- Cantilever under a serving tray; three for each robot, 4,500 a year.
- Datum: rear face of the root plate, at the height of the tray's underside.
- Root plate: steel, 98 wide, 62 high, 6 thick, welded to the front end. Its four M6 screw heads, at x ±20, 18 and 44 mm down, must be reached from behind.
- Tray: flat underside, reaching 371 mm back from the datum; M4 screws at x ±26, 36 and 296 mm back.
- A 20 x 10 mm tube, 314 mm long, is welded under the middle.
- Load: 150 N spread over the tray, centred 185 mm back.
- Dishes stand below, so depth costs headroom.
- Wiped daily; coated after welding.

The moment is largest at the root, 150 N x 185 mm = 28 N m, and fades towards the tip. So the support is a channel, open below, whose sides taper: about 42 mm deep at the root, down a curve to 12 mm for the last 163 mm. That gives the dishes below more headroom.

Folded 2 mm S355 does it. The channel on its own reaches about 65 MPa where the curve runs out, so the welded tube is there for stiffness. At 90 mm wide it spans the tray screws, fits on the 98 mm root plate with room for a weld, and leaves the M6 heads open from behind.

It is 319 mm long. Four 5.4 mm holes take self-clinching M4 nuts, because 2 mm is too thin to tap.

CAD program (FreeCAD, mm):

```python
"""Tray support.

y runs back and z up; the brief's datum, the rear face of the root plate at the tray's underside, is at y = -121, z = 0.
"""

import FreeCAD as App
import Part
from FreeCAD import Vector
from math import atan2, cos, hypot, sin

X = Vector(1, 0, 0)
Z = Vector(0, 0, 1)
SIDES = (1, -1)  # left, right
CLINCH = {3: 4.2, 4: 5.4, 5: 6.4, 6: 8.7}  # drilled holes for self-clinching nuts and standoffs
WALL = 3
BACK_Y = -130
SUPPORT_W, SUPPORT_TIP_Y, SUPPORT_TIP, SUPPORT_ROOT = 90, 198, 12, 44
ROOT_T = 6
THIN = 2
SEAT_Y = BACK_Y - WALL
SPACER_T = 6
ROOT_Y = SEAT_Y + SPACER_T + ROOT_T
TRAY_SCREWS = [(s * 26, y) for y in (-85, 175) for s in SIDES]


def across(face, half=400):
    """A side view (y, z) drawn out to both sides."""
    return face.translated(X * -half).extrude(X * (2 * half))


def rounded_block(half, y0, y1, bottom, top, radius):
    """A block along y with its two long top edges rounded."""
    block = Part.makeBox(2 * half, y1 - y0, top - bottom, Vector(-half, y0, bottom))
    edges = [e for e in block.Edges
             if abs(e.CenterOfMass.z - top) < 0.01 and abs(abs(e.CenterOfMass.x) - half) < 0.01]
    return block.makeFillet(radius, edges)


def holes(points, axis, d, depth):
    """Round holes that reach depth to either side of the points."""
    return [Part.makeCylinder(d / 2, 2 * depth, Vector(*p) - axis * depth, axis) for p in points]


half = SUPPORT_W / 2

# folded sheet, inside radii are THIN
support = rounded_block(half, ROOT_Y, SUPPORT_TIP_Y, -SUPPORT_ROOT, 0, 2 * THIN)
support = support.cut(rounded_block(half - THIN, ROOT_Y - 10, SUPPORT_TIP_Y + 10, -SUPPORT_ROOT - 10, -THIN, THIN))

# the lower edge leaves the tip level and sweeps down to the root
start = Vector(0, 35, -SUPPORT_TIP)
end = Vector(0, ROOT_Y - 1, -SUPPORT_ROOT + 2)
run, drop = start.y - end.y, start.z - end.z
half_angle = atan2(drop, run)
radius = hypot(run, drop) / (2 * sin(half_angle))
middle = start - Vector(0, radius * sin(half_angle), radius * (1 - cos(half_angle)))
sweep_line = Part.Arc(start, middle, end).toShape()
corners = Part.makePolygon([
    end,
    Vector(0, ROOT_Y - 1, -60),
    Vector(0, SUPPORT_TIP_Y + 1, -60),
    Vector(0, SUPPORT_TIP_Y + 1, -SUPPORT_TIP),
    start,
])
support = support.cut(across(Part.Face(Part.Wire([sweep_line] + corners.Edges))))

support = support.cut(holes(TRAY_SCREWS, Z, CLINCH[4], 5))

result = support
Part.show(result)
```
